On a robot's hollow forearm shaft sits the last gear of the roll drive, meshing at 220 mm centres with a 42-tooth, module 4, 20° pinion that is split into two halves, each touching only one side of the teeth. Measured back from a shoulder on the shaft, the seat is 110.08 mm in diameter and 73 mm long with a 20 mm key, a lock nut bears at 81 mm, the pinion's halves lie at 43 to 63 and 63 to 83 mm, and a gear unit's flange comes within 130 mm of the shaft's axis over the first 12 mm. Round the shoulder and flush with it lies a shim, 120 mm inside and 150 outside, through which the wheel must hold a bearing's inner ring. The wheel passes 1,330 N m steadily and 3,000 at its peak, in oil inside a case 288 mm in diameter; it must come off for bearing changes, the shop cannot grind tooth flanks, and 20 are made a year.

Centres of 220 mm and 42 teeth leave 68 for the wheel, 280 mm over the tips. That would strike the gear unit's flange near the shoulder, so the teeth are 36 mm wide at the rear and only a slim hub, about 140 mm across, runs forward. The nut clamps that hub against the shoulder, and its 136 mm front face covers the inner 8 mm of the shim.

One pinion half meets 18 mm of tooth. At 1,330 N m the force is 9.8 kN and the root stress about 320 MPa, which calls for case-hardened 16MnCr5. Hardening distorts, and the flanks cannot be ground afterwards. So the wheel is hobbed, quenched in a press, held by pins in its tooth gaps, and its bore ground true to the teeth.

The 110 mm bore shrinks on by 0.08 mm. At 20 to 30 MPa and 0.15 friction that alone holds about 5 kN m, more than the peak, so the key has no play to work in. Four M12 threads on a 180 mm circle take a puller.

CAD program (FreeCAD, mm):

```python
"""Roll wheel, about the shaft's axis z. The shaft's shoulder lies at z = -187, and back is -z."""

import math
import FreeCAD as App
import Part
from FreeCAD import Vector

HOUSING_FLOOR = -185
ROLL_MODULE = 4
ROLL_TEETH = 68
ROLL_WHEEL_X, ROLL_WHEEL_BORE, ROLL_KEY = (-268, -232), 110, (20, 12, 63)
ROLL_SHIM = (120.2, 150, 2)
Z_AXIS = Vector(0, 0, 1)


def polar(r, angle, z):
    return Vector(r * math.cos(math.radians(angle)), r * math.sin(math.radians(angle)), z)


def ring(d, count, start, z):
    return [polar(d / 2, start + 360 * k / count, z) for k in range(count)]


def turned(profile):
    """A profile of (radius, level) revolved about z."""
    points = [Vector(r, 0, level) for r, level in profile]
    return Part.Face(Part.makePolygon(points + points[:1])).revolve(Vector(0, 0, 0), Z_AXIS, 360)


ROLL_HUB_X = HOUSING_FLOOR - ROLL_SHIM[2]


def toothed(blank, module, teeth, low, high):
    """Cuts 20 degree involute teeth, the first on +x, into a turned blank."""
    pitch_r, pressure = module * teeth / 2, math.radians(20)
    base_r, root_r, tip_r = pitch_r * math.cos(pressure), pitch_r - 1.25 * module, pitch_r + 1.1 * module

    def flank(r, side):
        roll = math.acos(base_r / r)
        half_gap = (math.pi * module / 2 + BACKLASH * module) / (2 * pitch_r) - math.tan(pressure) + pressure + math.tan(roll) - roll
        return polar(r, side * math.degrees(half_gap), low)

    flanks = []
    for side in (1, -1):
        curve = Part.BSplineCurve()
        curve.interpolate([flank(root_r + (tip_r - root_r) * k / 5, side) for k in range(6)])
        flanks.append(curve.toShape())
    root, tip = [Part.LineSegment(flank(r, 1), flank(r, -1)).toShape() for r in (root_r, tip_r)]
    gap = Part.Face(Part.Wire([flanks[0], tip, flanks[1], root])).extrude(Vector(0, 0, high - low))
    return blank.cut([gap.rotated(Vector(0, 0, 0), Z_AXIS, (180 + 360 * k) / teeth) for k in range(teeth)])


def keywayed(blank, width, reach):
    return blank.cut(Part.makeBox(reach, width, 800, Vector(0, -width / 2, -400)))


BACKLASH = 0.04  # of the module
ROLL_TIP = ROLL_MODULE * (ROLL_TEETH / 2 + 1)
ROLL_WHEEL = [(ROLL_WHEEL_BORE / 2, ROLL_WHEEL_X[0]), (ROLL_TIP, ROLL_WHEEL_X[0]), (ROLL_TIP, ROLL_WHEEL_X[1]), (72, ROLL_WHEEL_X[1]), (68, ROLL_HUB_X),
              (ROLL_WHEEL_BORE / 2 + 1, ROLL_HUB_X), (ROLL_WHEEL_BORE / 2, ROLL_HUB_X - 1)]
KEYWAYS = dict(roll=(ROLL_KEY[0], 59.9))  # DIN 6885: width, reach from the axis

blank = turned(ROLL_WHEEL)
hub_foot = [e for e in blank.Edges if isinstance(e.Curve, Part.Circle) and abs(e.Curve.Radius - 72) < 0.01]
blank = blank.makeFillet(4, hub_foot)
blank = keywayed(toothed(blank, ROLL_MODULE, ROLL_TEETH, *ROLL_WHEEL_X), *KEYWAYS["roll"])
cuts = [Part.makeCylinder(12 / 2, ROLL_WHEEL_X[1] - ROLL_WHEEL_X[0], at) for at in ring(180, 4, 45, ROLL_WHEEL_X[0])]

result = blank.cut(cuts).removeSplitter()
Part.show(result)
```
